- Holds the aileron servo in an aircraft's right wing and closes the hatch it goes in by, flush with the underside.
- Datum: the servo's output shaft, which runs along the span. The wing's outer face is 12 mm below it; the skin is 2 mm thick and is cut to suit the tray.
- Servo bay: from 60 mm inboard to 14 mm outboard.
- M3 threads for the tray: 13 mm ahead, at 55.9 mm inboard and 9.9 mm outboard.
- Servo: case 20 mm thick, from 10 mm behind to 30 mm ahead. Lug holes 13.8 mm behind and 33.8 mm ahead, 5 mm above and below the shaft; lugs rest on a face 15.5 mm inboard.
- The arm, 31 mm long, points down through the tray and swings 32°.
- A plug, 10 mm wide, is stuck on 19.8 mm behind and 42 mm inboard.
- Stall torque 1.4 N·m.
- 60 a year.

Tray and hatch are one printed ASA plate, 63.5 × 80 mm and 2 mm thick like the skin. It laps 3 mm over the bay's ends, and its rear edge reaches back far enough to carry the plug.

Two posts, 20 mm high and 7.2 × 10 mm in section, stand at the servo's lugs, 0.3 mm clear of its case. Each has two 2.3 mm holes for tapping screws. At stall the lugs pull with 1.4 N·m / 47.6 mm = 29 N, and the pushrod shoves the servo with 1.4 N·m / 31 mm = 45 N, little for such posts.

The tray prints lying on its outer face, so the visible side is smooth and the posts need no support.

A round-ended opening, 38 × 8 mm, lets the arm through. It is longer than the swing needs and leaves 3 mm on each side of the arm, which is 2 mm thick. More width would cost too much: at 22 mm the edge would run through the middle of the screw hole 9.9 mm outboard, so that hole would be open at the side and its screw would bear on only about half its head, and the tray hangs on just two screws. At 8 mm there is 2.5 mm of plate between opening and countersink, and both screws have their full seat.

The model, in FreeCAD:

```python
"""Right servo tray."""

import FreeCAD as App
import Part
from FreeCAD import Vector

GLUE = 0.1  # bond line
CLEAR = {2: 2.4, 3: 3.4, 4: 4.5, 5: 5.5}  # clearance holes
AILERON_SPAN = (190, 1102)
AILERON_Y = sum(AILERON_SPAN) / 2
SKIN = 2
SERVO_BAY = (586, 660)
WING_SERVO = dict(back=10, length=40, thick=20, lug=7, holes=(-5, 5), opening=(38, 8), tray=(SERVO_BAY[0] - AILERON_Y, SERVO_BAY[1] - AILERON_Y))
LUG_Y = -13
LUG_T = 2.5
TRAY_LAP = 3
TRAY_BACK = 25
TRAY_BLOCK, TRAY_SCREW_X = (24, 8, 8), 13


def block(xs, ys, zs):
    """A box between two values on each axis."""
    return Part.makeBox(xs[1] - xs[0], ys[1] - ys[0], zs[1] - zs[0], Vector(xs[0], ys[0], zs[0]))


def round_bar(d, start, end):
    way = end - start
    return Part.makeCylinder(d / 2, way.Length, start, way)


def rounded_block(size, radius, zs):
    """A box about the Z axis with rounded upright edges."""
    u, v = size[0] / 2 - radius, size[1] / 2 - radius
    arcs = [
        Part.makeCircle(radius, Vector(x, y, zs[0]), Vector(0, 0, 1), 90 * i, 90 * i + 90)
        for i, (x, y) in enumerate([(u, v), (-u, v), (-u, -v), (u, -v)])
    ]
    edges = []
    for i, arc in enumerate(arcs):
        before = arcs[i - 1]
        edges += [Part.makeLine(before.valueAt(before.LastParameter), arc.valueAt(arc.FirstParameter)), arc]
    return Part.Face(Part.Wire(edges)).extrude(Vector(0, 0, zs[1] - zs[0]))


def countersunk(size, mouth, way, depth):
    """A hole for an ISO 10642 screw."""
    hole = round_bar(CLEAR[size], mouth, mouth + way * depth)
    return hole.fuse(Part.makeCone(1.12 * size, size / 2, 0.62 * size, mouth, way))


def lug_ends(servo):
    return -servo["back"] - servo["lug"], servo["length"] - servo["back"] + servo["lug"]


def lug_holes(servo):
    rear, front = lug_ends(servo)
    return [(x, z) for x in (rear + 3.2, front - 3.2) for z in servo["holes"]]


def tray_plan(servo):
    """About the servo's output shaft, in the plane of its arm."""
    return (-TRAY_BACK, lug_ends(servo)[1] + 1.5), (servo["tray"][0] - TRAY_LAP, servo["tray"][1] + TRAY_LAP)


def tray_screws(servo):
    inset = TRAY_BLOCK[1] / 2 + GLUE
    return [(TRAY_SCREW_X, servo["tray"][0] + inset), (TRAY_SCREW_X, servo["tray"][1] - inset)]


def servo_tray(servo):
    """Screwed flush into the skin; the servo's lugs are screwed to its two posts."""
    half, (rear, front), face = servo["thick"] / 2, lug_ends(servo), LUG_Y - LUG_T
    plate = block(*tray_plan(servo), (-half - SKIN, -half))
    posts = [
        block(xs, (face - 10, face), (-half, half))
        for xs in ((rear - 0.5, rear + servo["lug"] - 0.3), (front - servo["lug"] + 0.3, front + 0.5))
    ]
    tray = plate.multiFuse(posts).removeSplitter()
    for x, z in lug_holes(servo):
        tray = tray.cut(round_bar(2.3, Vector(x, face, z), Vector(x, face - 10, z)))
    tray = tray.cut(rounded_block(servo["opening"], servo["opening"][1] / 2 - 0.1, (-half - SKIN, -half)))
    for x, y in tray_screws(servo):
        tray = tray.cut(countersunk(3, Vector(x, y, -half - SKIN), Vector(0, 0, 1), SKIN))
    return tray


part = servo_tray(WING_SERVO)

result = part.mirror(Vector(0, 0, 0), Vector(0, 1, 0))
Part.show(result)
```
